One shaft crosses a walking toy from side to side and drives the legs on both. Measure from its middle.

The output gear of the gearbox sits in the centre. Its hub is 12 mm long with a square bore of 2.05 mm, flared to a round of 2.95 mm at each mouth, and it must stay put endwise. Just outside the hub the shaft passes through round openings in the housing, 5 mm across. A pinion sits at 30.5 mm on each side, with a hub 11.6 mm long and a square bore of 2.1 mm. The child slides these on without seeing the bore, and pulls them off again to redo the timing.

The motor gives the shaft at most 68 N mm, at a stall. The gearbox can't be driven backward, so a child who pushes on a raised foot with 10 N loads the shaft with more: the foot moves up to 17 mm for each radian of the shaft, which makes 170 N mm. One side may have to take all of it. It runs at up to 130 rpm in a dry room. Make 100,000 a year.

The bores are square, so drawn square bar, 2 mm across, carries the torque with no machining along its length. C10C is soft enough to be pinched cold, and nickel plating keeps it from rusting.

The pinion hubs end 36.3 mm from the middle. At 76 mm long, the shaft passes them by 1.7 mm on each side. Both ends are pointed over 0.4 mm, so they find a bore that can't be seen.

The output gear is held by two pinches, right against the ends of its hub, made once the gear is on. Each is 1.2 mm long and flattens the bar to 2.7 by 1.45 mm. That is too wide for the bore, yet turns freely in the 5 mm opening. If its edges come out rounded, it can sink into the flared mouth, but by no more than 0.2 mm, and the gear can spare that. The pinch is also the weakest section: a stall gives about 68 / 1.38 = 49 MPa in shear, and the push on a foot 170 / 1.38 = 123 MPa. Drawn C10C yields at some 300 MPa in tension, so at about 0.58 x 300 = 174 MPa in shear, and the pinch holds with a margin of 1.4.

The part in build123d (millimetres):

```python
"""Shaft."""

import math
from build123d import *

SHAFT_W = 2  # square bar
SHAFT_CORNER = 0.3
SHAFT_L = 76
SHAFT_POINT = 0.5
PINCH = (2.7, 1.45, 1.2)  # flattened at each end of the output gear's hub
OUTPUT_JOURNAL = (5, 6)


def turned(*outline):
    """A solid of revolution about Z through (radius, z) points."""
    with BuildPart() as solid:
        with BuildSketch(Plane.XZ):
            Polygon((0, outline[0][1]), *outline, (0, outline[-1][1]), align=None)
        revolve(axis=Axis.Z)
    return solid.part


def shaft_blank():
    half, r = SHAFT_L / 2, SHAFT_W * math.sqrt(2) / 2
    with BuildPart() as shaft:
        with BuildSketch():
            RectangleRounded(SHAFT_W, SHAFT_W, SHAFT_CORNER)
        extrude(amount=half, both=True)
        add(turned((r - SHAFT_POINT, -half), (r, SHAFT_POINT - half), (r, half - SHAFT_POINT), (r - SHAFT_POINT, half)), mode=Mode.INTERSECT)
    return shaft.part


with BuildPart() as shaft:
    add(shaft_blank())
    with Locations(*[(0, 0, side * (OUTPUT_JOURNAL[1] + PINCH[2] / 2)) for side in (1, -1)]):
        Box(SHAFT_W, SHAFT_W, PINCH[2], mode=Mode.SUBTRACT)
        Box(*PINCH)

result = shaft.part
```
